- The sheet cover of a moving tower is pushed on from the front and screwed along its left flank only. This part keeps the right flank from springing outward. It sits at two heights, so 300 are needed a year.
- Datum: the front edge of the tower's lip, and the flank's inner face, which lies against the lip's outer face.
- The lip is 2.5 mm thick. Its inner face is free for 28 mm behind the edge.
- The flank is flat here and has no holes near the lip. It runs on forward of the lip.
- The part travels with the cover and must engage as the cover slides straight back, where no hand or tool can reach.
- Room: a slide moves up and down 12 mm inward of the flank. From 19 mm forward of the lip's edge, other moving pieces almost touch the flank. The cover goes on with the slide at the top of its travel, where those pieces stand between the heights of the two hooks.
- It carries no working load. The place is dry and indoors.

The flank has no holes near the lip, so the hook is glued to it, and a tongue reaches behind the lip.

- **Material and process:** aluminium 6061, milled from a block, tumbled and anodised.
- **Glued face:** 14.5 x 20 mm, or 290 mm². The body ends 15 mm forward of the lip's edge, which leaves 4 mm to the moving pieces.
- **Tongue:** 1.8 mm thick and 7.5 mm long. It overlaps the lip by 7 mm.
- **Play:** the step between body and tongue is 2.7 mm for a 2.5 mm lip. The 0.2 mm lets the tongue slide, and is also all that the flank can move outward.
- **Lead-in:** the tip's corner towards the flank is bevelled, 1 mm across and 3 mm along. With the play of 0.2 mm, the tongue finds its way behind the lip even if the flank has sprung out by up to 1.2 mm. At 1 mm, a square tip would strike the lip's edge by 0.8 mm, unseen. 4 mm of the overlap keep the full thickness.
- **End gap:** the body stops 0.5 mm short of the lip's edge, so the hook does not decide how far back the cover goes.
- **Depth:** the hook stands 4.5 mm in from the flank, 7.5 mm clear of the slide.

CAD program (FreeCAD, mm):

```python
"""Cover hook.

x runs outward from the tower's middle: the flank's inner face is at 34.5.
y runs to the rear: the lip's front edge is at -12. z = 0 is the hook's mid-height.
"""

import FreeCAD as App
import Part
from FreeCAD import Vector

SHEET = 1.5
TOWER_W = 72

inside = TOWER_W / 2 - SHEET
# From (31.8, -8) to (30.8, -5) runs the bevel that leads the tongue behind the lip
outline = [(inside, -27), (inside, -12.5), (31.8, -12.5), (31.8, -8), (30.8, -5), (30, -5), (30, -27)]
points = [Vector(x, y, -10) for x, y in outline]
profile = Part.Face(Part.makePolygon(points + points[:1]))

result = profile.extrude(Vector(0, 0, 20))
Part.show(result)
```
